A driverless vehicle has a rubber contact bumper along each side. This part holds it on the frame.

- The frame offers a steel face 40 mm high, the side of a tube. Its upper and lower edges are rounded to a radius of 10 mm, so only the middle 20 mm is flat. On the face's middle line are M5 threads at ±450 and ±1,330 mm from the vehicle's middle.
- The bumper is 2,790 mm long. Its rubber foot is 34 mm high and 7.5 mm thick, with a neck of 24 mm in front of it; along the back of the foot runs a groove 12 mm high and 3.5 mm deep.
- A damaged bumper must be replaced from one end, without unscrewing anything else.
- It must support the bumper evenly along its whole length, or the contact inside may not switch.
- Nothing may stand above or below the steel face.
- Floor dirt and washing water; 12 a year.

The bumper's foot asks for one constant section along 2.8 m, with a mouth narrower than its inside. That is a C rail. An extruded one in 6063-T6 is bought as bar and sawn to 2,790 mm; at 12 a year a die of our own would not pay.

The rail is 39 high, just inside the 40 mm face. Inside it is 34 high, with a 24 mm mouth, so the lips hold the foot and the neck comes through. A new bumper is drawn in from one end.

Four 5.5 mm holes in the 3 mm back take button-head M5 screws. Their heads are under 3 mm high and run in the groove of the foot, so the bumper slides over them. A cap screw's 5 mm head would block it.

The back lies against the steel along its whole length, so the rail needs no stiffness lengthwise. But it touches only the middle 20 mm; above and below, 9.5 mm of it stands free over the tube's rounded edges, and must bear a push by itself. Suppose that 500 N press on 100 mm of the bumper and all go through the rail's top and bottom walls. Each then takes 250 N, 8.25 mm from the flat: 2,063 N mm on a section of 100 × 3² / 6 = 150 mm³, or 14 MPa. 6063-T6 yields at about 170 MPa, and the back gives by less than 0.02 mm, so the support stays even. Bare 6063 withstands dirt and water without a coating.

CAD program (FreeCAD, mm):

```python
"""Side carrier, lying on its back: x runs along the vehicle from its middle, y up, z out from the steel face."""

import FreeCAD as App
import Part
from FreeCAD import Vector

CLEAR = {3: 3.4, 4: 4.5, 5: 5.5, 6: 6.6, 8: 9, 10: 11, 12: 13.5, 16: 17.5}  # ISO 273 medium

CARRIER_SECTION = [(0, -19.5), (13, -19.5), (13, -12), (10.5, -12), (10.5, -17), (3, -17), (3, 17), (10.5, 17), (10.5, 12), (13, 12), (13, 19.5), (0, 19.5)]
SIDE_BUMPER = 2790
SIDE_BUMPER_SCREWS = (-1330, -450, 450, 1330)


def profile(points, length):
    """A section given as (out, up), run along x."""
    corners = [Vector(-length / 2, up, out) for out, up in points]
    face = Part.Face(Part.makePolygon(corners + corners[:1]))
    return face.extrude(Vector(length, 0, 0))


length = SIDE_BUMPER
screws = SIDE_BUMPER_SCREWS

part = profile(CARRIER_SECTION, length)
part = part.cut([Part.makeCylinder(CLEAR[5] / 2, 3, Vector(x, 0, 0)) for x in screws])

result = part
Part.show(result)
```
